Nineteen brass contacts must be held apart, and away from metal, where a robot's spring probes press down on them. The part that holds them fills a step in an aluminium housing: 92 mm wide, 16 long, 21.5 high, with its top flush and its back against a metal plate.

From the top edge of the back, at mid-width, the contacts stand in rows of ten and nine, 5 and 10.5 mm out, at 6.75 mm pitch, staggered by half. Each has a 4.5 mm head whose underside sits 1 mm down, a 3.05 mm shank to 7.5 mm and a 2.8 mm tail to 14 mm. Wires leave into a 72 mm wide cavity below and in front. Two 6 mm steel sleeves at ±41.5, 8.5 down, and two 4 mm pins at ±41.5, 17 down, run through from back to front and must stay put. Up to 125 V, oil mist. 1,000 a year.

It has to insulate, hold pressed-in metal and shrug off oil. Acetal does all three and mills cleanly. A mould would need slides for the crossing holes, which 1,000 a year doesn't repay.

An 8 mm roof carries the contacts. Each hole is 3 mm for a 3.05 mm shank, with a 4.6 mm seat sunk 1 mm. The head bears on that shoulder, so a probe can't push it through. Between neighbouring seats 1.85 mm of plastic remains. All seats are cut from the top in one set-up, which keeps their pitch true.

Under the roof a 72 mm wide pocket, 13.5 mm high, gives the tails and wires room and opens downward and forward. A 2.5 mm wall stays at the back, between the tails and the metal plate.

The ends are left solid, 10 mm wide, for the sleeves and pins. Their holes are 0.05 mm under size, so both press in and stay.

CAD program (CadQuery, mm):

```python
"""Contact block."""

import cadquery as cq

MODULE_W = 92
BLOCK_L, BLOCK_H = 16, 21.5
FIXING_X = (-41.5, 41.5)
UPPER_SCREW_Z = -8.5
UPPER_SCREWS = [(x, UPPER_SCREW_Z) for x in FIXING_X]
LIMITER_D, BLOCK_GRIP = 6, 0.05  # sleeves carry the upper screws' force through the block
MODULE_PIN_D = 4
MODULE_PIN_Z = -17
MODULE_PINS = [(x, MODULE_PIN_Z) for x in FIXING_X]
CAVITY_W = 72
BLOCK_ROOF, BLOCK_WALL, BLOCK_R = 8, 2.5, 3.5
CONTACTS, CONTACT_PITCH, CONTACT_ROWS = 19, 6.75, (-5, -10.5)
CONTACT_SEAT_D = 4.6
CONTACT_SUNK = 1
CONTACT_HOLE = 3
CONTACT_PLACES = [((k - CONTACTS // 2) * CONTACT_PITCH / 2, CONTACT_ROWS[k % 2]) for k in range(CONTACTS)]

block = cq.Workplane("XY", origin=(0, -BLOCK_L, -BLOCK_H)).box(
    MODULE_W, BLOCK_L, BLOCK_H, centered=(True, False, False)
)

# Pocket for the tails, open to the housing's cavity
pocket = (
    cq.Workplane("XZ", origin=(0, -BLOCK_WALL, -BLOCK_H))
    .rect(CAVITY_W, 2 * (BLOCK_H - BLOCK_ROOF))
    .extrude(BLOCK_L)
    .edges("|Y")
    .fillet(BLOCK_R)
)
block = (
    block.cut(pocket)
    .copyWorkplane(cq.Workplane("XY"))
    .pushPoints(CONTACT_PLACES)
    .cboreHole(CONTACT_HOLE, CONTACT_SEAT_D, CONTACT_SUNK)
)

for d, places in ((LIMITER_D, UPPER_SCREWS), (MODULE_PIN_D, MODULE_PINS)):
    holes = cq.Workplane("XZ").pushPoints(places).circle((d - BLOCK_GRIP) / 2).extrude(BLOCK_L)
    block = block.cut(holes)

result = block
```
